A glass plate forms one side of a buffer trough and must seal against an acrylic panel round a notch. The panel has a U-shaped groove 3.6 mm wide and 2.7 mm deep. Its centreline runs 164 mm either side of the panel's middle and 27.5 mm below its top edge, with 14 mm corner radii, and both ends run out at that edge. Two clamps, one at each end, press the glass on with 68 N in all until it lies flat on the panel. Between them the glass may bow outward by 0.22 mm. Design the seal for buffer of pH 8 to 9 at 4 to 55 °C, with repeated opening and washing; 2,000 are needed a year.

The glass must land on the panel, so whatever stands out of the groove has to disappear into it. The groove holds 9.7 mm². The seal is a strip of closed-cell silicone sponge 2.4 mm wide and 4 mm thick, whose 9.6 mm² all has room there.

At 4 mm thick it stands 1.3 mm proud and is squeezed by 32 %. Where the glass bows by 0.22 mm, 27 % remains. The centreline is 371 mm long, so sponge of 25 kPa that is free to bulge pushes back with 371 × 2.4 × 0.025 = 22 N, well within the clamps' 68 N.

A strip 4 mm wide is not free to bulge in the 3.6 mm groove, which cuts its section from 16 to 9.7 mm². With about a fifth of the section rubber, the gas in the closed cells shrinks from 12.8 to 6.5 mm², and its pressure rises by about 97 kPa. That alone pushes back with 371 × 3.6 × 0.097 = 130 N, nearly twice what the clamps give, and the glass cannot lie flat on the panel. At 2.4 mm wide the strip has 0.6 mm on either side to bulge into, and the 22 N holds. Solid rubber of that width would fit too, but even a soft one with a modulus of 1 MPa, squeezed by 32 %, pushes back with at least 371 × 2.4 × 0.32 = 285 N, so the seal is sponge.

A strip wider than the groove would hold itself in; this one needs a thin line of silicone adhesive along the middle of the floor. Cutting the whole U from flat sheet leaves no joint at the corners, where a bent strip would also pucker. A water jet cuts it, because a die squashes the sponge and would leave hollow sides on a strip narrower than it is thick.

The model, in CadQuery, draws only the strip, without the adhesive:

```python
"""Gasket."""

import cadquery as cq

GASKET_X, GASKET_DROP, GASKET_R = 164, 27.5, 14
GASKET_W = 2.4  # leaves the sponge room to bulge in the 3.6 groove
GASKET_T = 4


def u_strip(width):
    """The gasket's run round the notch, from the panel's top edge at y = 0."""
    outer, inner = (
        cq.Workplane("XY", origin=(0, -(GASKET_DROP + side * width / 2), 0))
        .box(
            2 * GASKET_X + side * width,
            GASKET_DROP + side * width / 2,
            GASKET_T,
            centered=(True, False, False),
        )
        .edges("|Z and <Y")
        .fillet(GASKET_R + side * width / 2)
        for side in (1, -1)
    )
    return outer.cut(inner)


result = u_strip(GASKET_W)
```
